Eight motor controllers sit in a sealed tube, and their heat must reach the end plate, which is cooled by water. Take 10 W in all for steady running. The same part holds the rear of the electronics tray. Two a year.

Measure forward from the end plate's inner ring, sideways from the centre line, and up from the tube's axis. The ring spans radii 69.5 to 78.25 mm and has M3 threads 73 mm either side, at height 2. The tube's bore is 156 mm. The controllers are 34 × 18 × 7 mm, four above and four below, at 12 and 36 mm either side, centred 45 mm forward. Two clamp bars press them on with three shared M3 screws at 0 and ±52 mm. The tray's top face lies at height −10, with M3 threads 73 mm forward and 63 mm either side. Wires must pass from the end plate to both layers.

A stock extruded angle already has both faces that I need, so I saw 152 mm of 80 × 20 × 3 mm in 6063-T6, which conducts well, and drill it.

The 80 mm leg lies flat on the tray at height −10 and carries controllers on both faces, so one set of three screws clamps all eight. The 20 mm leg stands against the ring. It is short so that wires pass above and below it. The angle's corners lie at a radius of 76.7 mm, inside the 78 mm of the tube.

The upright touches the ring only near its two ends, so heat flows sideways. Each half carries 5 W, which must also run back to the upright and crowd into a contact of about 7 × 20 mm. I take that contact as a quarter circle of 13 mm radius at the corner of a 3 mm sheet, with the controllers about 80 mm away round the bend: 5 × ln(80 / 13) / (1.57 × 200 × 0.003) = 10 K. The joints add to that and need a test.

All seven holes are 3.4 mm clearance holes, so the part has no threads.

The model, in build123d:

```python
"""Heat sink. The end plate's ring lies at x = 141 and forward is -x; y = 0 is the centre line and z = 0 the tube's axis."""

from build123d import *

CLEAR = {2.5: 2.9, 3: 3.4, 4: 4.5, 5: 5.5}  # ISO 273 medium holes
HULL_X0 = -128
HULL_L = 268
SPIGOT_L = 23
HULL_X1 = HULL_X0 + HULL_L
RACK_X = HULL_X1 - 164
SINK_L, SINK_REACH, SINK_H, SINK_T, SINK_Z, SINK_SCREW_Y, SINK_SCREW_Z = 152, 80, 20, 3, -10, 73, 2
SINK_X1 = HULL_X1 - SPIGOT_L - RACK_X
ESC_X = 96
CLAMP_SCREW_Y = 52
TRAY_SCREW = (68, 63)
DOWN = (Align.CENTER, Align.CENTER, Align.MAX)
SIDES = (1, -1)


def facing(origin, normal):
    """A place on a face, with z out of the metal."""
    return Plane(origin, z_dir=normal).location


def bore(d, depth):
    Cylinder(d / 2, depth, align=DOWN, mode=Mode.SUBTRACT)


TRAY_SCREWS = [(TRAY_SCREW[0], s * TRAY_SCREW[1]) for s in SIDES]
CLAMP_SCREWS = [(ESC_X, y) for y in (CLAMP_SCREW_Y, 0, -CLAMP_SCREW_Y)]

x0, z1 = SINK_X1 - SINK_REACH, SINK_Z + SINK_T
with BuildPart() as sink:
    with BuildSketch(Plane.XZ):
        Polygon((x0, SINK_Z), (SINK_X1, SINK_Z), (SINK_X1, SINK_Z + SINK_H), (SINK_X1 - SINK_T, SINK_Z + SINK_H), (SINK_X1 - SINK_T, z1), (x0, z1), align=None)
    extrude(amount=SINK_L / 2, both=True)
    with Locations(*((x, y, z1) for x, y in (*TRAY_SCREWS, *CLAMP_SCREWS)), *(facing((SINK_X1, s * SINK_SCREW_Y, SINK_SCREW_Z), (1, 0, 0)) for s in SIDES)):
        bore(CLEAR[3], SINK_T)

result = sink.part
```
